The side door of a floor robot needs a support behind its free end. It holds the door's magnetic catch, and takes the blow when somebody rams the door: 600 N inward, at the height of the catch.

Measure from the centre of a slot in the frame plate, at that plate's underside. The slot is 24.3 mm long across the machine and 6.3 mm wide. The catch's face must be 76.2 mm outboard and 114 mm down. Its body is 32 mm deep, 24 mm high and 12 mm thick, and lies flat against your part. Two M4 × 20 screws pass through it, 14 and 26 mm behind its face.

Keep out of the space more than 33 mm inboard, where the brush deck's links move. When a brush is changed it slides out underneath, its top 152 mm below the plate. Expect splashes of cleaning solution. Yearly need: 4,000.

The blow, the catch and the slot all lie within 9 mm of one upright plane across the machine. A flat plate on edge is stiff in just that direction, so the stay is laser-cut from 6 mm S235, welded in by a single tab and powder coated.

It hangs from the frame plate and reaches outward to the catch. The 600 N act 114 mm below the weld. There the plate is 42 mm wide, but only the tab's 24 mm are welded in: 68,400 / 576 = 119 MPa, about half of the 235 MPa at which S235 yields. Lower down the plate is wider, although the bending is less.

Its outer end stops 2.2 mm behind the catch's face, so the magnet meets the door first and the steel stands close behind. The end is 26 mm high, against the catch's 24 mm. M4 threads are cut into the plate; 20 mm screws pass the 12 mm catch and fill all 6 mm of thread. The lowest edge is 126 mm down, which leaves 26 mm over a brush sliding out.

The model, in CadQuery:

```python
"""Skirt stay. Backs a door against knocks, and carries its catch.

Drawn flat: X runs outboard from the machine's middle, Y upward from the floor.
The slot's centre, at the frame plate's underside, is X 247, Y 192.
"""

import cadquery as cq

BASE_TOP = 192
CATCH_X = 323.2
CATCH_AT = (-67, 78)
CATCH_SCREWS = [(-26, 0), (-14, 0)]
SHEET = 6
TAB = 24
TAB_HIGH = 5
SKIRT_STAY = [(226, BASE_TOP), (226, 130), (286, 66), (321, 66), (321, 92), (268, BASE_TOP)]
SKIRT_STAY_TAB = 247


tabs = (
    cq.Workplane("XY")
    .center(SKIRT_STAY_TAB, BASE_TOP)
    .rect(TAB, 2 * TAB_HIGH)
    .extrude(SHEET)
)

holes = (
    cq.Workplane("XY")
    .center(CATCH_X, CATCH_AT[1])
    .pushPoints(CATCH_SCREWS)
    .circle(4 / 2)
    .extrude(SHEET)
)

result = (
    cq.Workplane("XY")
    .polyline(SKIRT_STAY)
    .close()
    .extrude(SHEET)
    .edges("|Z and >X")
    .fillet(5)
    .union(tabs)
    .cut(holes)
)
```
